- One of two outer layers of the upright web in a tiny camera arm. A 0.023 mm film and adhesive lie between them.
- Datum: front end of the web at mid-height; u runs back.
- Flanges lie above and below, with inner faces at ±0.7 mm and outer faces at ±1.0. Their slots, 0.7 x 0.24 mm, are centred at u 3.2 and 11.5.
- End plates 0.2 mm thick stand against u 0 and u 12.2, each with a slot 0.7 mm high and 0.3 mm wide.
- Posts of 0.3 mm diameter are glued upright to the web's side at u 1.25, 1.8, 10.175 and 10.725.
- Load: 18 mN downward, 6.2 mm ahead of the datum.
- It rides on an insect, beside a 240 V actuator, so it must be light and insulating.
- 20 a year.

Two skins, the film and the glue must enter a 0.24 mm slot. Skins of 0.08 mm make 0.183 mm with the film, which leaves room for adhesive. Phenolic laminate insulates, and the laser cuts the outline with all its tabs from flat sheet.

The web is 1.4 mm high between the flanges. Two tabs, 0.6 mm long and 2 mm high overall, pass through the flange slots and end flush with the outer faces. A nose and a tail, each 0.6 mm high, go through the end plates, so the frame locates itself for gluing.

The load bends the arm by 18 mN x 8.0 mm = 0.14 N mm at the post at u 1.8. The flanges carry most of that, so the web can be opened. Three windows 1 mm high leave rails of 0.2 mm. They stop at u 1 and 2 and at u 10, so every post has solid skin to be glued to.

The part in CadQuery (millimetres):

```python
"""Spine skin."""

import cadquery as cq

LAMINATE = 0.2
SKIN = 0.08
FLANGE_T = 0.3
FRAME_L, FRAME_H = 12.2, 2
SPINE_H = FRAME_H - 2 * FLANGE_T
NOSE_L, NOSE_H = 0.7, 0.6
SPINE_WINDOWS, WINDOW_H = [(0.3, 1), (2, 5.2), (5.8, 10)], 1  # the posts are glued to solid skin beside them
SPINE_TABS, SPINE_TAB_L = [3.2, 11.5], 0.6


def span(x0, x1, height, y=0):
    """Corner points of a rectangle from x0 to x1."""
    return [(x0, y - height / 2), (x1, y - height / 2), (x1, y + height / 2), (x0, y + height / 2)]


def mirrored(*stations):
    """Corner points of an outline that is symmetric about X, from its (x, height) stations."""
    return [(x, -h / 2) for x, h in stations] + [(x, h / 2) for x, h in reversed(stations)]


thickness = SKIN
windows = SPINE_WINDOWS

outline = mirrored((-NOSE_L, NOSE_H), (0, NOSE_H), (0, SPINE_H), (FRAME_L, SPINE_H), (FRAME_L, NOSE_H), (FRAME_L + 2 * LAMINATE, NOSE_H))
tabs = cq.Workplane("XY").pushPoints([(u, 0) for u in SPINE_TABS]).rect(SPINE_TAB_L, FRAME_H).extrude(thickness)

layer = cq.Workplane("XY").polyline(outline).close().extrude(thickness).union(tabs)
for window in windows:
    layer = layer.cut(cq.Workplane("XY").polyline(span(*window, WINDOW_H)).close().extrude(thickness))

result = layer
```
